Each arm of a folding quadcopter is a tube that turns about a vertical screw between two plates. This part joins tube to screw. Datum: the pivot's axis at mid-height, x along the arm.

- Plates 21 apart. A friction washer, 11 across and 2 thick, lies between this part and each plate.
- Pivot: M4 screw, clamped with 400 N.
- Tube: 14 outside, 12 inside, axis on x. A latch grips it from x = 31.5 outward, so this part must end before that.
- The rotor lifts with 9.8 N at x = 242.
- Three motor leads come down the tube and must leave sideways before the pivot. Their plugs, 3.5 across, pass one at a time. A rubber bush for an 8 mm hole, flange 9.5, protects them.
- One design must serve left and right arms.
- 12,000 a year, outdoors, low cost.

Plates and washers fix the height at 21 - 2 x 2 = 17. That constant section suits an extruded profile of 6061-T6, 19 wide with 4 mm chamfers, sawn into 34 mm lengths. Only holes are left to machine, which keeps 12,000 a year cheap. Anodising protects it.

The part runs from x = -6 to 28, 3.5 short of the latch. The tube is bonded into a 14.05 bore, 16 deep, with walls of 1.5 above and below. The lift gives 9.8 x 222 = 2,180 N mm about the seat's middle, so the glue sees at most 6 x 2,180 / (14 x 16²) = 3.6 MPa. An M2.5 screw from the side secures the tube as well.

The leads leave through an 8 mm hole slanted back at 135° from the bore's end. A 10 mm spot face seats the bush, and 1.4 of metal remains between it and the 4.1 pivot hole. The part is symmetrical top to bottom, so turning it over suits the other hand.

The part in OpenSCAD (millimetres):

```openscad
// Arm root. Origin on the pivot, x along the arm; it is turned over for an arm of the other hand.

$fn = 96;

PIVOT_HOLE = 4.1;
ROOT_X = [-6, 28];
ROOT_W = 19;
ROOT_H = 17;
ROOT_CHAMFER = 4;
// the tube's shoulder and seat; lock screw
ROOT_SEAT = 12;
ROOT_BORE = 14.05;
LOCK_X = 20;
// the leads' way from that shoulder, past the pivot, to a spot face in the root's side
WAY_D = 8;
WAY_ANGLE = 135;
WAY_L = 8;
WAY_SPOT = 10;
EDGE = 0.3;  // lead-ins and broken edges
eps = 0.01;

// The section of the roots' profile, as (y, z).
module root_outline() {
    w = ROOT_W / 2;
    h = ROOT_H / 2;
    c = ROOT_CHAMFER;
    polygon([
        [w, h - c], [w - c, h], [c - w, h], [-w, h - c],
        [-w, c - h], [c - w, -h], [w - c, -h], [w, c - h]
    ]);
}

// The tube's seat, with a lead-in at the root's end.
module seat() {
    translate([ROOT_SEAT, 0, 0])
        rotate([0, 90, 0])
            cylinder(d = ROOT_BORE, h = ROOT_X[1] - ROOT_SEAT + eps);
    translate([ROOT_X[1] - EDGE - eps, 0, 0])
        rotate([0, 90, 0])
            cylinder(r1 = ROOT_BORE / 2 - eps, r2 = ROOT_BORE / 2 + EDGE + eps, h = EDGE + 2 * eps);
}

// The leads' way and its spot face, z pointing out of it.
module way() {
    translate([ROOT_SEAT, 0, 0])
        rotate([0, 90, WAY_ANGLE]) {
            translate([0, 0, WAY_L])
                cylinder(d = WAY_SPOT, h = ROOT_W);
            translate([0, 0, -WAY_D / 2 - eps])
                cylinder(d = WAY_D, h = WAY_L + WAY_D / 2 + 2 * eps);
        }
}

difference() {
    translate([ROOT_X[0], 0, 0])
        rotate([90, 0, 90])
            linear_extrude(ROOT_X[1] - ROOT_X[0])
                root_outline();
    seat();
    way();
    cylinder(d = PIVOT_HOLE, h = ROOT_H + 2 * eps, center = true);
    translate([LOCK_X, 0, 0])
        rotate([90, 0, 0])
            cylinder(d = 2.5, h = ROOT_W);  // M2.5
}
```
